The basic version of a ball launcher has no camera. This part closes the camera's place in the front plate until an owner adds one, and it must then come off without harming the plate. 3,000 a year, in full sun.

From the middle of the plate's face, x across, depth inward:

- Seat: 79 x 34 mm with 10 mm corners, 2 mm deep; its sides slope inward by 12°.
- Behind it, an opening 56 mm wide and 18 mm high.
- At each end of that opening, x = ±28 mm, a ledge runs from 3 to 9 mm deep; behind it is free space.
- Flush with the plate's face, and no rattle.

ASA keeps its colour in the sun, and a moulded cover can carry its own fastening. The plate is 2 mm thick, so it lies flush, with a 0.3 mm gap all round and the seat's 12° slope on its edge.

Two legs, 8 mm wide and about 1.2 mm thick, pass through the opening and hook behind the ledges at 9 mm. Each barb overlaps by 0.7 mm. Bending a leg that far over its free 7.5 mm strains it by about 1.5 × 1.2 × 0.7 / 7.5² = 2.2%. That is acceptable for a cover removed once or twice, not for daily use. The barbs slope on both sides, so the cover pushes in and can be prised out again. The holding slope runs from 8.6 to 9.4 mm deep, which is 45°. One that rose its 0.8 mm over only 0.3 mm of depth would stand at 69° to the pull and jam once friction reached 0.3 / 0.8 = 0.38; ASA on ASA has about 0.5.

The 45° slope also prevents a rattle. The ledge leans back to x = 28.1 mm at its far edge, 9 mm deep. The steep slope, starting at 9 mm, would lie 9 + 0.3 × 0.2 / 0.8 = 9.08 mm deep there, which leaves almost 0.1 mm of play. This one lies at 8.6 + 0.2 = 8.8 mm, so the legs stay slightly bent and hold the cover down. Bending a leg takes about 2300 × 8 × 1.2³ × 0.7 / (4 × 7.5³) = 13 N, so each lets go at about 13 × (0.5 + 1) / (1 - 0.5) = 40 N.

The cover's edge lies on the seat's floor, where no blade can get under it. So its right end has a notch 8 mm wide and 4 mm long, which lets in the thin tip of a plastic lever. For 3 mm beyond the notch the back is bevelled, with 1 mm off at the notch. The lip thus thickens from 1 to 2 mm, and the lever's 40 N bends it with at most 6 × 40 × 3 / (8 × 2²) = 23 MPa, about half of what ASA bears.

A 2 mm post in the middle of the back takes the gate. Its mark stands free in the opening and never shows.

CAD program (FreeCAD, mm):

```python
"""Blank cover."""

import math
import FreeCAD as App
import Part
from FreeCAD import Vector

DRAFT = 1.0  # degrees
SEAM = 0.3  # gap between neighbouring covers
SIDES = (1, -1)  # right (+x), left
PAD_LEAN = 11
BLANK = (79, 34, 10)
HOOK_X, HOOK_L, HOOK_BARB = 28, 9, 0.8
GATE_POST = 2  # on the blank cover's back, in the camera's opening, where the gate's vestige stands free
LEVER_NOTCH = (8, 4, 3, 1)  # in the right end: width, length; length and depth of the bevel behind the lip


def tan(degrees):
    return math.tan(math.radians(degrees))


def outline(x, w, h, r=0, inset=0.0, z=0.0):
    """A rectangle centred on (x, 0), its corners rounded by r, moved inward by inset."""
    a, b = w / 2 - inset, h / 2 - inset
    corners = ((-1, -1), (1, -1), (1, 1), (-1, 1))
    if not r:
        points = [Vector(x + i * a, j * b, z) for i, j in corners]
        return Part.makePolygon(points + points[:1])
    r -= inset
    turns = []
    for k, (i, j) in enumerate(corners):
        centre = Vector(x + i * (a - r), j * (b - r), z)
        angles = [math.radians(180 + 90 * k + turn) for turn in (0, 45, 90)]
        turns.append([centre + Vector(r * math.cos(t), r * math.sin(t), 0) for t in angles])
    edges = []
    for turn, following in zip(turns, turns[1:] + turns[:1]):
        edges.append(Part.Arc(*turn).toShape())
        edges.append(Part.LineSegment(turn[2], following[0]).toShape())
    return Part.Wire(edges)


def prism(x, w, h, z0, z1, draft, r=0, inset=0.0):
    """The rectangle from z0 to z1; it narrows on the way by its draft."""
    far = inset + abs(z1 - z0) * tan(draft)
    return Part.makeLoft([outline(x, w, h, r, inset, z0), outline(x, w, h, r, far, z1)], True, True)


def profile(corners, reach):
    """The outline through corners (x, z), extruded by reach to both sides of the XZ plane."""
    points = [Vector(x, -reach, z) for x, z in corners]
    return Part.Face(Part.makePolygon(points + points[:1])).extrude(Vector(0, 2 * reach, 0))


width, height, radius = BLANK
pad = prism(0, width, height, 0, -2, PAD_LEAN + 1, radius, SEAM)

hook = [(-1.3, -1), (-0.1, -1), (-0.1, 0.4 - HOOK_L), (HOOK_BARB - 0.1, -HOOK_L - 0.4), (HOOK_BARB - 0.1, -HOOK_L - 0.8), (-0.4, -HOOK_L - 3), (-1.1, -HOOK_L - 3)]
taper = prism(0, 3 * HOOK_X, 8, -1, -HOOK_L - 3, DRAFT)
hooks = [profile([(way * (HOOK_X + x), z) for x, z in hook], 5).common(taper) for way in SIDES]  # sloped both ways, so that the cover can be prised off

tall = HOOK_L + 2
post = Part.makeCone(GATE_POST / 2, GATE_POST / 2 + tall * tan(DRAFT), tall, Vector(0, 0, -HOOK_L - 3))

cover = pad.fuse(hooks + [post]).removeSplitter()

end, (wide, long, bevel, deep) = width / 2 - SEAM, LEVER_NOTCH
notch = [(end + 1, 1), (end - long, 1), (end - long, deep - 2), (end - long - 2 * bevel, -deep - 2), (end + 1, -deep - 2)]
cover = cover.cut(profile(notch, 10).common(prism(end, 30, wide, 2, -4, -DRAFT)))  # lets a lever in under the edge

result = cover
Part.show(result)
```
